A robot's arm is raised by two cranks, one on each side, and a link joins each crank to the arm. Design that link.

- Its two pins are parallel, 135 mm apart and 10 mm in diameter.
- A flanged bronze bush goes into each end: 13 mm outside, 8 mm long in its seat, with a flange 17 mm across and 5.7 mm thick. One flange faces the arm and the other the crank.
- Arm and crank leave a gap of 20 mm, in which link and flanges must move freely.
- Load: push or pull. At the actuator's limit both links together carry 2.2 kN, and one may briefly take it all.
- Slow swinging, outdoors, in rain and grit.
- Two per robot, 120 a year.

The gap decides the thickness: 20 mm less two 5.7 mm flanges leaves 8.6 mm. Plate of 8 mm fits with 0.6 mm of play and gives the bushes their full seat.

I laser-cut the link from 304 stainless and finish the two 13 mm bores for the press fit. It needs no paint that the pins' heads would rub off.

The shank is only 8 mm deep. With the whole 2.2 kN on one link, the direct stress is 2,200/(8 × 8) = 34 MPa. The load also bends the link, as arm and crank hold it from opposite sides: the middle of each bush, flange included, lies 2.85 mm off the middle of the plate. With a section modulus of 8³/6 = 85 mm³, that adds 2,200 × 2.85/85 = 74 MPa. The sum is 108 MPa, about half the 205 MPa at which 304 yields. If the load gathers toward the flanges' outer faces, the bending grows, and 6.6 mm off the middle it would reach yield. Buckling is no concern either: π² × 193,000 × 341/135² gives about 36 kN.

The eyes are 22 mm across, which leaves 4.5 mm of metal round each bush. They run into the shank with 8 mm radii, so there is no sharp corner where push turns to pull.

CAD program (FreeCAD, mm):

```python
"""Push link."""

import FreeCAD as App
import Part
from FreeCAD import Vector

LINK_BUSH_D = 13
PUSH_L = 135
PUSH_T = 8
Z = Vector(0, 0, 1)

eyes = [(0, 0), (PUSH_L, 0)]

bar = Part.makeBox(PUSH_L, 8, PUSH_T, Vector(0, -4, 0))
eye = Part.makeCylinder(11, PUSH_T)
far_eye = eye.rotated(Vector(PUSH_L / 2, 0, 0), Z, 180)
part = bar.multiFuse([eye, far_eye]).removeSplitter()

# the upright edges where the bar meets the eyes
corners = [
    e for e in part.Edges
    if abs(e.CenterOfMass.z - PUSH_T / 2) < 0.01 and abs(e.CenterOfMass.y) > 1
]
part = part.makeFillet(8, corners)

part = part.cut([Part.makeCylinder(LINK_BUSH_D / 2, PUSH_T, Vector(x, y, 0), Z) for x, y in eyes])

result = part
Part.show(result)
```
